- Job: the gripping skin on the palm of a prosthetic hand. It must yield to objects and be replaceable.
- Datum: wrist axis along y at x = 0, z = 28 mm; fingers toward −y, back of the hand toward +z.
- Stiff support beneath, before its openings are cut: x −28.4 to 34.6, lowest z 8.9 at y = −15; x −31.9 to 42.8, lowest z 12.9 at y = −48. It ends at y = −8.5 toward the wrist and between y = −47 and −59 toward the fingers, and has 8.5 mm openings for the skin's posts at the screws.
- Back shell: in plan, its rim runs through (−24, −26), (−26.2, −47), (30, −21.5) and (40.8, −44.5); across the wrist end its lower edge is at z = 31.
- Wrist neck: 34 mm diameter, from y = −4.5 at the frame to y = −2.3 at a 40 mm collar.
- Thumb opening: y −35.4 to −8.4, up to z = 33, open on the −x side from x = −5.
- Fingers: stay behind a curve through (−33, −55), (−6, −69.5) and (34, −54.5).
- Frame underside: z = 16. Screws at (−23, −51), (33, −45) and (20.2, −12), each with a 3.2 mm sleeve and a 6 mm flange, which hold the cover 1.6 mm thick there.
- Load: about 75 N pressed into the palm.
- 200 a year.

The skin has to grip, follow an object's shape and come off for replacement, so it is silicone, pressed round a core of the hand's shape. The material stretches enough to peel off that core, although the palm closes in toward its openings. At 200 a year a simple press mould is enough.

The wall is 1.8 mm, backed by the stiff support. Toward the fingers it runs up to 12 mm past the support's end. There the frame lies up to 3 mm behind the skin, except in a corner about 5 mm wide by the index finger, which has nothing behind it and gives more. Three posts, 9 mm across, reach up to the frame. Each has a 6.2 mm well for the flange and the screw head. The seat above the well is 1.8 mm thick, and the sleeve lets it be squeezed to 1.6 mm: enough to hold the skin without crushing it.

The edge stays 0.2 mm from the back shell, and the wrist opening is 34.4 mm for the 34 mm neck. The thumb opening's corners have a 3 mm radius, because a sharp corner is where stretched silicone starts to tear.

The part in CadQuery (millimetres):

```python
"""Palm cover."""

import math
import cadquery as cq

MODULE = 0.5
TEETH = 20
SPACER_HOLE = 3.3
SKIN = 1.8
PALM_ROWS = [(2.5, -24, 21.5, 9.5, 46.6, 2.9, 27), (3.6, -26.4, 24, 8, 48, 2.9, 27), (6.5, -28.6, 27.5, 7, 49.2, 2.9, 27), (15, -30.3, 36.5, 7, 49.4, (2.4, 3), 27),
             (24, -31.3, 39.2, 7, 49, (2.5, 3.2), 27), (37, -32.8, 42.6, 9, 48, (2.9, 4), 27), (48, -33.8, 44.7, 11, 46.8, (3.6, 5), 27),
             (59, -35.2, 46.3, 12, 45.5, (4.5, 6), 27), (70, -38.5, 49, 14.1, 44.4, (5, 6), 27), (84, -41, 51, 14.1, 43.2, (5, 6), 27)]
VALLEYS = [(-13.5, -17.4), (1.1, 4.2), (20.5, 26.5)]  # x of each valley between the knuckle ridges, at the two stations below
VALLEY_AT, VALLEY_START, VALLEY_DEPTH, VALLEY_W = (58, 78), 44, 2.2, 5.5
SEAM = [(-22.8, 1), (-23.5, -12), (-24, -26), (-24.3, -38), (-26.2, -47), (-29.8, -55), (-32.2, -61), (-31.6, -67.5), (-28, -72.7), (-23.5, -76), (-16.5, -79), (-4, -80),
        (5.6, -79.6), (15.6, -76.8), (25.8, -73.5), (35, -67.3), (41.3, -60.5), (43, -53), (40.8, -44.5), (35.4, -32), (30, -21.5), (25.2, -13), (23.6, 1)]
SEAM_Z = 31
SEAM_GAP = 0.2
COVER_FRONT = [(-42, -49), (-33, -55), (-24, -63), (-6, -69.5), (15, -66.5), (34, -54.5), (44, -47), (53, -42)]
WINDOW_X, WINDOW_Y, WINDOW_TOP, WINDOW_R = -5, (-35.4, -8.4), 33, 3  # the thumb swings in it
SHELL_SCREWS = [(-23, -51), (33, -45), (20.2, -12)]
POST_D = 9
POST_SEAT = 1.8
POST_BORE = 6.2
FLOOR_Z = 16
FLANGE_Y = (-8.2, -4.5)
WRIST_Z = 28
COLLAR_NECK_D = 34
WRIST_OPENING_D = COLLAR_NECK_D + 2 * SEAM_GAP
ALONG_PALM = cq.Plane((0, 0, 0), (0, -1, 0), (0, 0, 1))


def section(x, y0, y1, z0, z1, n, mid, count, relief):
    """The outline across X at x: y0 to y1 wide at height mid, z0 to z1 high; n is 2 for an ellipse and 6 for nearly a square; relief(x, y) sinks the top."""
    y, half, edges = (y0 + y1) / 2, (y1 - y0) / 2, []
    for high, power in zip((z1 - mid, z0 - mid), n):
        turns = [k * math.pi / 800 for k in range(801)]
        fine = [cq.Vector(x, y + half * math.copysign(abs(math.cos(t)) ** (2 / power), math.cos(t)), mid + high * round(math.sin(t), 12) ** (2 / power)) for t in turns]
        run = [0]
        for a, b in zip(fine, fine[1:]):
            run.append(run[-1] + (b - a).Length)
        points, i = [], 0
        for k in range(1, count):
            s = run[-1] * k / count
            while run[i + 1] <= s:
                i += 1
            points.append(fine[i] + (fine[i + 1] - fine[i]) * ((s - run[i]) / (run[i + 1] - run[i])))
        if relief and high > 0:
            points = [p - cq.Vector(0, 0, relief(x, p.y)) for p in points]
        ways = [cq.Vector(0, 0, math.copysign(run[-1] / count, way * high)) for way in (1, -1)]
        edges.append(cq.Edge.makeSpline([fine[0], *points, fine[-1]], tangents=ways, parameters=list(range(count + 1)), scale=False))
    return cq.Wire.assembleEdges(edges)


def even(rows, count=24):
    """Rows at even steps, on curves that pass through the given ones and never overshoot them."""
    flat = [(*r[:5], *(r[5] if isinstance(r[5], tuple) else (r[5], r[5])), r[6]) for r in rows]
    steps = [math.hypot(b[0] - a[0], max(abs(v - u) for u, v in zip(a[1:5], b[1:5]))) for a, b in zip(flat, flat[1:])]
    rates = [[(v - u) / h for u, v in zip(a, b)] for a, b, h in zip(flat, flat[1:], steps)]
    slopes = [rates[0], *([2 * p * q / (p + q) if p * q > 0 else 0 for p, q in zip(a, b)] for a, b in zip(rates, rates[1:])), rates[-1]]
    out = []
    for i in range(count):
        s, k = i * sum(steps) / (count - 1), 0
        while k < len(steps) - 1 and s > steps[k]:
            s, k = s - steps[k], k + 1
        t, h = s / steps[k], steps[k]
        r = [(1 + 2 * t) * (1 - t) ** 2 * a + t * (1 - t) ** 2 * h * p + t * t * (3 - 2 * t) * b + t * t * (t - 1) * h * q for a, b, p, q in zip(flat[k], flat[k + 1], slopes[k], slopes[k + 1])]
        out.append((*r[:5], (r[5], r[6]), r[7]))
    return out


def body(rows, count=12, relief=None, stations=24):
    """A smooth solid along X through rows."""
    return cq.Solid.makeLoft([section(*r, count, relief) for r in even(rows, stations)])


def valleys(along, x):
    fade = min(max((along - VALLEY_START) / (VALLEY_AT[1] - VALLEY_START), 0), 1)
    share = (along - VALLEY_AT[0]) / (VALLEY_AT[1] - VALLEY_AT[0])
    return VALLEY_DEPTH * fade * fade * (3 - 2 * fade) * sum(math.exp(-(((x - a - (b - a) * share) / VALLEY_W) ** 2)) for a, b in VALLEYS)


def palm_body(wall=0):
    """The skin of the hand, or what lies wall below it."""
    rows = [(x, y0 + wall, y1 - wall, z0 + wall, z1 - wall, *rest) for x, y0, y1, z0, z1, *rest in PALM_ROWS]
    if wall:
        x, y0, y1, z0, z1, *rest = rows[2]
        rows = [(rows[0][0] + wall, y0 + 2, y1 - 3.5, z0 + 0.8, z1 - 1, *rest), (x + 1, y0, y1, z0, z1, *rest), *rows[3:]]
    palm = body(rows, count=36, relief=valleys, stations=30)
    return cq.Workplane(obj=palm.moved(cq.Location(ALONG_PALM)))


def shell_zone(grow=0):
    ring = [cq.Vector(*p, 0) for p in SEAM]
    along = [(ring[min(k + 1, len(ring) - 1)] - ring[max(k - 1, 0)]).normalized() for k in range(len(ring))]
    seam = [(p.x + d.y * grow, p.y - d.x * grow) for p, d in zip(ring, along)]
    return cq.Workplane("XY", origin=(0, 0, SEAM_Z - grow)).spline(seam).close().extrude(SEAM_Z)


def wrist_opening():
    return cq.Workplane("XZ", origin=(0, FLANGE_Y[1] - 0.5, WRIST_Z)).circle(WRIST_OPENING_D / 2).extrude(-8)


def thumb_window():
    return (
        cq.Workplane("XY", origin=(WINDOW_X - 40, WINDOW_Y[0], WINDOW_TOP - 40))
        .box(40, WINDOW_Y[1] - WINDOW_Y[0], 40, centered=False)
        .edges()
        .fillet(WINDOW_R)
    )


def palm_openings():
    """What is cut from the skin to leave the palm cover: the back shell's place, the knuckles, the thumb's window, the wrist and the screws' wells."""
    base = cq.Workplane("XY", origin=(0, 0, -5))
    beyond = base.spline(COVER_FRONT).lineTo(60, -100).lineTo(-50, -100).close().extrude(60)
    seat = FLOOR_Z - POST_SEAT
    wells = cq.Workplane("XY", origin=(0, 0, -5)).pushPoints(SHELL_SCREWS).circle(POST_BORE / 2).extrude(seat + 5)
    return [shell_zone(SEAM_GAP), beyond, thumb_window(), wrist_opening(), wells]


def palm_room():
    # posts under the frame
    posts = cq.Workplane("XY", origin=(0, 0, FLOOR_Z)).pushPoints(SHELL_SCREWS).circle(POST_D / 2).extrude(-2 * FLOOR_Z)
    holes = cq.Workplane("XY", origin=(0, 0, FLOOR_Z)).pushPoints(SHELL_SCREWS).circle(SPACER_HOLE / 2).extrude(-POST_SEAT)
    return palm_body(SKIN).cut(posts).union(holes)


cover = palm_body()
for opening in palm_openings():
    cover = cover.cut(opening)
cover = cover.cut(palm_room())

result = cover
```
